Under a robot's rear fender, a charging socket, a lamp and a cable gland hang open to stones thrown up by the tyre, and 200 guards a year are wanted to cover them from below. Taking the gland's centre on the hull wall as zero, its nut reaches 11 mm down and 11 mm to each side; the socket's centre is 33 mm out from the wall and the lamp's 59 mm out and 2 mm to the rear, both ending about 10 mm down; and the fender's lip has its inner face 75.5 mm out. The fender's rear gusset slants forward on its way out: its inner face is 38 mm behind the gland's centre at the wall and 18 mm behind it at the lip. Two M4 nuts wait in the wall 24 mm down, 17 mm forward and 7 mm to the rear, and the tyre, 330 mm across, turns 10 mm from the wall about a point 73 mm forward and 187 mm down.

A shelf with one fold against the wall covers all three fittings and needs a single bend. I cut it from 1.5 mm S235.

Its top lies 12 mm below the gland's centre, 1 mm under the nut, as high as it can go. That keeps it about 14 mm from the tread. It reaches 73 mm out, 2.5 mm short of the fender's lip, so little gets round the edge. It is 44 mm long and covers the fittings with room at both ends. Its outer rear corner stops just under 2 mm from the gusset, so it can't grow that way.

The fold hangs 20 mm down the wall, with two 4.5 mm holes for the screws. Only sheet and low screw heads stand in the 10 mm beside the tyre.

As a cantilever it is modest: 50 N at the outer edge, about 70 mm from the bend, gives some 210 MPa on 16.5 mm³, close to yield. A harder knock bends it, and two screws change it.

The model, in CadQuery:

```python
"""Charge guard. Its origin is the corner of its top and the wall, at mid-length: 5 mm forward of the gland's centre and 12 mm below it.
x points to the rear, y into the hull and z up. GUARD_X and GUARD_Z are the origin's place on the robot."""

import cadquery as cq

SKIN = 1.5
GUARD_X, GUARD_L, GUARD_W, GUARD_Z, GUARD_H = 340, 44, 73, 340, 20  # a stone guard under socket, lamp and gland
GUARD_SCREWS = [(GUARD_X + i * 12, GUARD_Z - 12) for i in (-1, 1)]
CLEAR = {3: 3.4, 4: 4.5, 5: 5.5, 6: 6.6, 8: 9}

# sheet metal of thickness SKIN, folded with an inside radius of SKIN
guard = (
    cq.Workplane("YZ")
    .moveTo(-GUARD_W, 0)
    .lineTo(-2 * SKIN, 0)
    .tangentArcPoint((0, -2 * SKIN), relative=False)
    .lineTo(0, -GUARD_H)
    .lineTo(-SKIN, -GUARD_H)
    .lineTo(-SKIN, -2 * SKIN)
    .tangentArcPoint((-2 * SKIN, -SKIN), relative=False)
    .lineTo(-GUARD_W, -SKIN)
    .close()
    .extrude(GUARD_L / 2, both=True)
)

# screw holes through the wall flange
screws = (
    cq.Workplane("XZ")
    .pushPoints([(at - GUARD_X, z - GUARD_Z) for at, z in GUARD_SCREWS])
    .circle(CLEAR[4] / 2)
    .extrude(2 * SKIN)
)

result = guard.cut(screws)
```
